If the table unit of an exercise glove lands on its face, its battery must not break loose and hit the circuit board above. This part holds it down.

- Battery: 67 x 37 x 18.5 mm, 102 g, in a soft sleeve that no edge may cut.
- A foam pad, 50 x 12 mm, is stuck to the middle of this part's underside and lies on the battery, squeezed to 2 mm.
- Two plastic posts, 5.8 mm across, stand 76 mm apart, one beyond each end of the battery. Their tops are 2 mm above it and take 2.9 mm screws with 5.5 mm heads.
- The load is 200 N upward, spread over the pad.
- Room above the post tops: 8 mm, under a live board. Room along the battery: 90 mm.
- Dry, indoors; it is never seen. One to a unit, 20,000 a year.

It is a beam on two screws, 76 mm apart, with 200 N spread over the middle 50 mm. The bending moment is 200 × (76/4 − 50/8) = 2,550 N mm.

A flat strip, 14 x 1.2 mm, would be the simplest, but its section modulus is 3.4 mm³, so it would see 760 MPa and fold. Turning up both edges to a height of 6 mm raises the modulus to about 20 mm³ and the stress falls to some 130 MPa. This steel has a tensile strength of at least 270 MPa. The channel stays inside the 8 mm of room.

The flanges point up, so the smooth web faces the battery and the pad sticks to a flat surface. Between them there is 11.6 mm for the screw heads. The part is 86 mm long, with two 3.2 mm holes. Galvanised sheet needs no further coating indoors, and one die can pierce it, bend it and cut it off.

The model, in CadQuery:

```python
"""Pack plate."""

import cadquery as cq

CLEAR = 3.2
PLATE_L, PLATE_W, PLATE_H, PLATE_T, PLATE_SCREWS = 86, 14, 6, 1.2, 38  # a steel channel holds the battery down: 200 N, from a fall on the face, give it 130 MPa

channel = (
    cq.Workplane("XY", origin=(0, 0, PLATE_T))
    .box(PLATE_L, PLATE_W - 2 * PLATE_T, PLATE_H, centered=(True, True, False))
    .edges("|X and <Z")
    .fillet(PLATE_T)
)

plate = (
    cq.Workplane("XY")
    .box(PLATE_L, PLATE_W, PLATE_H, centered=(True, True, False))
    .edges("|X and <Z")
    .fillet(2 * PLATE_T)
    .cut(channel)
    .faces("<Z")
    .workplane(origin=(0, 0, 0))
    .rarray(2 * PLATE_SCREWS, 1, 2, 1)
    .hole(CLEAR)
)

result = plate
```
